A turning camera stands on the lid of a robot's sealed head. This part holds its two bearings in the lid.

Heights from the lid's seat:
- Lid: a pocket 78.6 mm across and 11 mm deep, with a 48.4 mm opening. An O-ring, 68 mm inside and 2 mm thick, lies in the seat. Four M3 screws come from below on a 58 mm circle.
- Upper bearing 25 × 37 × 7 from -0.5, with a 28 × 37 × 4 lip seal from +7.
- Lower bearing 20 × 32 × 7 from -30.
- A motor plate against the lower end at -30, with three M3 screws on a 40 mm circle. Its belt pulls on the shaft.

A 100 N shove on the camera, 125 mm up, puts about 510 and 410 N on the bearings. Rain stands on the lid. -25 to +55 °C; 150 a year.

Two bearing seats that must share an axis, a round neck and a round flange: that is lathe work. In 6061 bar the seats keep their size, which the printed lid could not promise. Both seats are about 0.02 mm under the bearings' outside, for a light press.

The flange, 78 mm across and 11 mm thick, fills the lid's pocket flush and covers the O-ring. Its screws sit inside the ring in blind threads 7.5 mm deep, so they open no path for water. The 48 mm neck passes the opening with 0.2 mm to spare all round. Its 8 mm wall beside the lower bearing has room for the motor plate's M3 threads.

Between the seats the bore narrows to 30 mm. This leaves a 1 mm shoulder for the lower outer ring, and a 34 mm step gives the upper one 1.5 mm. The upper bearing and seal share one bore, cut in one pass.

The model, in build123d:

```python
"""Pan housing. z points up, and the lid's seat is at z = 272."""

from math import cos, radians, sin
from build123d import *

Z = Vector(0, 0, 1)
PITCH = {2.5: 0.45, 3: 0.5, 4: 0.7, 5: 0.8, 6: 1, 8: 1.25, 10: 1.5, 12: 1.75, 16: 2}


def polar(r, angle, z=0):
    return Vector(r * cos(radians(angle)), r * sin(radians(angle)), z)


def lathe(*profile):
    """The solid of a profile of (radius, z)."""
    with BuildPart() as part:
        with BuildSketch(Plane.XZ):
            Polygon(*profile, align=None)
        revolve(axis=Axis.Z)
    return part.part


def hole(at, along, d, depth, **more):
    return dict(at=tuple(Vector(at)), along=tuple(Vector(along)), d=d, depth=depth, **more)


def tapped(at, along, size, deep, through=False):
    return hole(at, along, round(size - PITCH[size], 1), deep if through else deep + 3 * PITCH[size], tap=size, tap_depth=deep)


def drill(holes):
    """Cuts holes from the piece being built. Threads stand at their major diameter."""
    cutters = []
    for h in holes:
        sizes = [(h.get("ream", h["d"]), h["depth"])] + ([(h["tap"], h["tap_depth"])] if "tap" in h else [])
        cutters += [Solid.make_cylinder(d / 2, depth, Plane(h["at"], z_dir=h["along"])) for d, depth in sizes]
    add(cutters, mode=Mode.SUBTRACT)


BEARINGS = {"6203": (17, 24.4, 40, 12), "6805": (25, 28.8, 37, 7), "6804": (20, 23.8, 32, 7), "6801": (12, 14.9, 21, 5)}  # bore, inner ring, outside, width
LID_TOP = 283
PAN_BASE = 242
PAN_NECK = 48
PAN_FLANGE = 78
PAN_FLANGE_Z = 272
PAN_LIP_SEAL = (28, 37, 4)
PAN_BEARINGS = {"Upper": ("6805", LID_TOP - PAN_LIP_SEAL[2] - 0.5 - BEARINGS["6805"][3]), "Lower": ("6804", PAN_BASE)}
PAN_FLANGE_SCREWS = [polar(29, 45 + 90 * k) for k in range(4)]
PAN_PLATE_SCREWS = [polar(20, a) for a in (30, 150, 270)]
BEARING_GRIP = 0.01
(UPPER_JOURNAL, UPPER_SEAT, UPPER_Z), (LOWER_JOURNAL, LOWER_PAN_SEAT, _) = (((BEARINGS[code][0] + BEARING_GRIP) / 2, (BEARINGS[code][2] - 0.02) / 2, z) for code, z in PAN_BEARINGS.values())  # seats are N7
PAN_BEARING_W = BEARINGS["6805"][3]
PAN_HOUSING_HOLES = [tapped(p + Z * PAN_FLANGE_Z, Z, 3, 7.5) for p in PAN_FLANGE_SCREWS] + [tapped(p + Z * PAN_BASE, Z, 3, 9) for p in PAN_PLATE_SCREWS]
PAN_HOUSING_OUTSIDE = [(PAN_NECK / 2 - 0.5, PAN_BASE), (PAN_NECK / 2, PAN_BASE + 0.5), (PAN_NECK / 2, PAN_FLANGE_Z), (PAN_FLANGE / 2 - 0.5, PAN_FLANGE_Z), (PAN_FLANGE / 2, PAN_FLANGE_Z + 0.5),
                       (PAN_FLANGE / 2, LID_TOP - 0.5), (PAN_FLANGE / 2 - 0.5, LID_TOP)]
PAN_HOUSING_INSIDE = [(UPPER_SEAT + 0.5, LID_TOP), (UPPER_SEAT, LID_TOP - 0.5), (UPPER_SEAT, UPPER_Z), (17, UPPER_Z), (17, UPPER_Z - 2), (15, UPPER_Z - 2),
                      (15, PAN_BASE + PAN_BEARING_W), (LOWER_PAN_SEAT, PAN_BASE + PAN_BEARING_W), (LOWER_PAN_SEAT, PAN_BASE + 0.5), (LOWER_PAN_SEAT + 0.5, PAN_BASE)]

with BuildPart() as housing:
    add(lathe(*PAN_HOUSING_OUTSIDE, *PAN_HOUSING_INSIDE))
    drill(PAN_HOUSING_HOLES)

result = housing.part
```
